- Carries the sliding arm that sets repeat lengths on a band saw. The bar's end is driven against the arm before each cut.
- Datum: a milled pad on the outfeed table, about 40 mm wide; the rod stands out from it at right angles.
- The pad has an M20 thread, 32 mm deep.
- Arm: 25 mm thick, with a slit eye of 25 mm bore that clamps by a lever. Its near face slides from 30 to 180 mm off the pad, and it must not slip off the end.
- Load: 229 N along the rod, 105 mm off its axis. Sawn pieces do not rest on it.
- Lengths should repeat to a few tenths of a millimetre.
- It stands in coolant spray, and is fitted once with simple tools. 400 a year.

What counts is how far the stop gives when the bar arrives. The push bends the rod with 229 N x 105 mm = 24 N m. A 25 mm rod turns by 24,000 x 150 / (210,000 x 19,000) = 0.0009 rad over its free length, or 0.1 mm at the bar.

It is turned from C45 bar in one piece and oiled.

- The sliding length measures 24.94 mm, so the 25 mm eye moves freely and grips with little closing.
- A collar of 35 mm, 30 mm long, seats on the pad and holds the rod square. A 12 mm cross hole takes a tommy bar for tightening.
- The M20 end's 16 mm neck would see 24,000 / 402 mm³ = 60 MPa if it carried the bending alone.
- The rod ends 205 mm from the pad, flush with the arm at full reach. An M8 thread there takes a bolt and large washer that keep the arm on.

The part in CadQuery (millimetres):

```python
"""Stop rod."""

import cadquery as cq

PITCH = {8: 1.25, 20: 2.5}
DRILL_POINT = 0.3  # diameters
STOP_COLLAR = 30
STOP_ARM_T = 25
STOP_TRAVEL = 150
STOP_ROD_D = 25
STOP_STUD = 20
STOP_STUD_L = 29
STOP_COLLAR_D = 35
STOP_ROD_L = STOP_COLLAR + STOP_ARM_T + STOP_TRAVEL


def tap_drill(d):
    return round(d - PITCH[d] + 0.001, 1)


def tapped(d, top, depth):
    """Blind thread down from top, drilled three pitches deeper."""
    drill = tap_drill(d)
    bottom = top - depth - round(3 * PITCH[d], 1)
    return (
        cq.Workplane("XZ")
        .polyline([
            (0, top),
            (d / 2, top),
            (d / 2, top - depth),
            (drill / 2, top - depth),
            (drill / 2, bottom),
            (0, bottom - DRILL_POINT * drill),
        ])
        .close()
        .revolve(360, (0, 0), (0, 1))
    )


def stud(d, pitch, length):
    """Outline of a threaded end, from its tip up to the shoulder: chamfer, thread and relief."""
    root = d / 2 - 0.8 * pitch
    return [(root, -length), (d / 2, -length + 0.8 * pitch), (d / 2, -2 * pitch), (root, -2 * pitch), (root, 0)]


r, collar, tail = STOP_ROD_D / 2 - 0.03, STOP_COLLAR_D / 2, -STOP_STUD_L

rod = (
    cq.Workplane("XZ")
    .polyline([
        (0, tail),
        *stud(STOP_STUD, PITCH[STOP_STUD], STOP_STUD_L),
        (collar, 0),
        (collar, STOP_COLLAR),
        (r, STOP_COLLAR),
        (r, STOP_ROD_L - 0.5),
        (r - 0.5, STOP_ROD_L),
        (0, STOP_ROD_L),
    ])
    .close()
    .revolve(360, (0, 0), (0, 1))
)
rod = rod.cut(tapped(8, STOP_ROD_L, 20))

# for a tommy bar
tommy_hole = cq.Workplane("YZ", origin=(0, 0, STOP_COLLAR / 2)).circle(12 / 2).extrude(STOP_COLLAR_D, both=True)

result = rod.cut(tommy_hole)
```
